This link of a walking aid runs from an arm beside the left hip round to the front of the thigh, and pulls the thigh forward by a strap. Datum: middle of its upper bearing, thigh raised 86°; coordinates forward, up, inward, taken from the plane in which the arm swings, whose forward points 37° outward from the wearer's.

- Upper bearing: two 5.04 mm bushes, 26 long overall, axis 66° above forward. The link turns freely in them. A 2.5 mm cross pin, 3.35 from the axis at mid-length, must retain it.
- Lower end: slides in a tube of 5.2 mm bore behind a 5.1 mm collar. The tube's line passes through the thigh swivel at (277, 34, 165), direction (0.93, −0.29, 0.23).
- At full length the collar starts 108 before the swivel. It holds an M3 ball-point screw 101.5 before the swivel and a 2 mm key pin 97.5 before it, 2.8 off the axis. Both lie on the side away from the thigh.
- Shortens by 80, in steps of 10.
- 11 N at the swivel at full length, each stride; 100 N lengthwise.
- Rain, sweat. 10,000 yearly.

Two skew lines have to be joined, so I bend one wire twice: straights of 46, 88 and 124 mm with two 62° bends of 40 mm radius, in planes turned against each other. Bending needs no joints and repeats well on a CNC bender.

At the bearing the load is about 11 N × 0.3 m = 3.3 N m. In 5 mm wire that is 270 MPa, easy for spring steel. Zinc flake protects it without hydrogen from plating.

For retention, a round groove leaves a 4 mm core. It lies midway between the bushes, where half the moment remains: 260 MPa. The pole still turns freely, and no hole weakens it.

The last straight has a flat 0.8 mm deep with nine seats, 10 mm apart, for the ball point. The key pin rides across the flat: it stops the tube from turning and meets the flat's end at full length. The flat is stretched at each stride, so it runs out in 1 mm radii. At the first seat 11 N × 0.18 m = 2.0 N m puts 180 MPa in the flat, and the seat about doubles it: I estimate 360 MPa, still to be tested.

The model, in CadQuery:

```python
"""Left pole."""

import math
import cadquery as cq

POLE_GROOVE_D = 4
POLE_GROOVE_R = 1.5
POLE_D, POLE_R, POLE_TAIL, POLE_CHAMFER = 5, 40, 14, 0.5
POLE_ROOT, POLE_SLANT, POLE_SHANK = 32, 88, 124
POLE_TWISTS, POLE_BENDS = (-105, 98), (62, -62)
FLAT_DEEP, SLIDE_TRAVEL, SEAT_PITCH, SEAT_DEEP = 0.8, 80, 10, 0.6  # the thumb screw's ball point sits in one of a row of seats
FLAT_END_R = 1  # the flat is stretched at every stride, so it runs out in a radius
LOCK_SCREW_X = 89.5
LOCK_SCREW_D = 3
KEY_PIN_D = 2
KEY_PIN_X = 93.5


def bent(place, straight, twist, angle):
    """The place after a straight and a bend of the pole."""
    r = math.copysign(POLE_R, angle)
    return (
        place
        * cq.Location((straight, 0, 0), (1, 0, 0), twist)
        * cq.Location((0, r, 0), (0, 0, 1), angle)
        * cq.Location((0, -r, 0))
    )


def along(place, x):
    """The point at x on the axis of a place."""
    return cq.Vector((place * cq.Location((x, 0, 0))).toTuple()[0])


SEATS = [LOCK_SCREW_X - SLIDE_TRAVEL + k * SEAT_PITCH for k in range(SLIDE_TRAVEL // SEAT_PITCH + 1)]
FLAT_FROM, FLAT_TO = SEATS[0] - LOCK_SCREW_D, KEY_PIN_X + KEY_PIN_D / 2
SLANT_ON_ROOT = bent(cq.Location((0, 0, 0)), POLE_ROOT, POLE_TWISTS[0], POLE_BENDS[0])
SHANK_ON_ROOT = bent(SLANT_ON_ROOT, POLE_SLANT, POLE_TWISTS[1], POLE_BENDS[1])
ROOT_ON_SHANK = SHANK_ON_ROOT.inverse


def make_right_pole():
    """The shank runs along x from the end of the second bend, its flat toward +z."""
    slant = ROOT_ON_SHANK * SLANT_ON_ROOT
    start, root_end = along(ROOT_ON_SHANK, -POLE_TAIL), along(ROOT_ON_SHANK, POLE_ROOT)
    slant_start, slant_end = along(slant, 0), along(slant, POLE_SLANT)
    shank_start, shank_end = cq.Vector(0, 0, 0), cq.Vector(POLE_SHANK, 0, 0)
    root_dir = (root_end - start).normalized()
    slant_dir = (slant_end - slant_start).normalized()
    path = cq.Wire.assembleEdges([
        cq.Edge.makeLine(start, root_end),
        cq.Edge.makeTangentArc(root_end, root_dir, slant_start),
        cq.Edge.makeLine(slant_start, slant_end),
        cq.Edge.makeTangentArc(slant_end, slant_dir, shank_start),
        cq.Edge.makeLine(shank_start, shank_end),
    ])
    pole = (
        cq.Workplane(cq.Plane(origin=start, normal=root_dir))
        .circle(POLE_D / 2)
        .sweep(path, transition="transformed")
        .faces("%PLANE")
        .edges()
        .chamfer(POLE_CHAMFER)
    )
    flat = (
        cq.Workplane("XY", origin=((FLAT_FROM + FLAT_TO) / 2, 0, POLE_D / 2 - FLAT_DEEP))
        .box(FLAT_TO - FLAT_FROM, POLE_D, POLE_D, centered=(True, True, False))
        .edges("|Y")
        .fillet(FLAT_END_R)
    )
    # an estimated 360 MPa in the first seat, with 11 N at the swivel
    seats = (
        cq.Workplane("XY", origin=(0, 0, POLE_D / 2 - FLAT_DEEP + LOCK_SCREW_D / 2 - SEAT_DEEP))
        .pushPoints([(x, 0) for x in SEATS])
        .sphere(LOCK_SCREW_D / 2)
    )
    # 260 MPa in the groove, with 11 N at the swivel
    groove = (
        cq.Workplane(cq.Plane(ROOT_ON_SHANK))
        .transformed(rotate=(0, 0, 90))
        .moveTo(POLE_GROOVE_D / 2 + POLE_GROOVE_R, 0)
        .circle(POLE_GROOVE_R)
        .revolve(360, (0, 0, 0), (0, -1, 0))
    )
    return pole.cut(flat).cut(seats).cut(groove)


result = make_right_pole().mirror("XZ")
```
